When a drone's battery slides home, it must meet a fixed blade that carries up to 19 A to the circuit board above. With the datum at the board's underside and the centre of a 3.4 x 1.1 mm plated slot, the board is 1 mm thick, the battery's socket takes a blade 3.2 mm high and 0.8 mm thick centred 11.9 mm below, its mouth stops 3.5 mm behind the slot and is 6 mm deep, and a plastic rib 2.3 mm ahead of the slot can take the push. Soldered to the board, the contact goes down through a slot in a plastic deck, 1.1 mm wide and running from 2.1 mm ahead of the datum to 9.2 mm behind it, and the battery's front stops 2.2 mm behind the datum. Plan for frequent battery changes and 200,000 pieces a year.

The socket asks for a 0.8 mm blade, so the whole contact can be one flat L blanked from 0.8 mm brass strip, with no bends. Gold plating keeps the sliding face from tarnishing.

The blade is 3.2 mm high and reaches 9 mm behind the slot, which puts 5.5 mm of it into the socket. Its section carries 19 / (3.2 x 0.8) = 7.4 A/mm². Over some 20 mm of length that's about 0.5 mΩ, or 0.2 W at the full current. The blade's tip is rounded to 1.2 mm to find the socket.

A 4 mm wide upright rises to the board. Its shoulders bear on the underside, and a 2.6 mm tab passes the slot and stands 0.8 mm above the board for solder.

The upright's front edge lies 0.3 mm from the plastic rib. The rib therefore limits how far the battery's push can strain the solder joint.

The part in build123d (millimetres):

```python
"""Battery contact."""

from build123d import *

CONTACT_Z = 25.6
CONTACT_T = 0.8
BOARD_Z = 37.5


def contact_outline():
    """A battery contact in the flat: x backward from the slot's centre, y up from the board's underside. The slot's centre lies at half the thickness, z = 0.4."""
    low, high = CONTACT_Z - BOARD_Z - 1.6, CONTACT_Z - BOARD_Z + 1.6
    return [(-2, low, 0.5), (9, low, 1.2), (9, high, 1.2), (2, high, 0.5), (2, 0, 0), (1.3, 0, 0), (1.3, 1.8, 0.4), (-1.3, 1.8, 0.4), (-1.3, 0, 0), (-2, 0, 0)]


with BuildPart() as contact:
    with BuildSketch() as flat:
        Polygon(*((x, y) for x, y, _ in contact_outline()), align=None)
        for x, y, r in contact_outline():
            if r:
                fillet(flat.vertices().sort_by_distance((x, y, 0))[0], r)
    extrude(amount=CONTACT_T)

result = contact.part
```
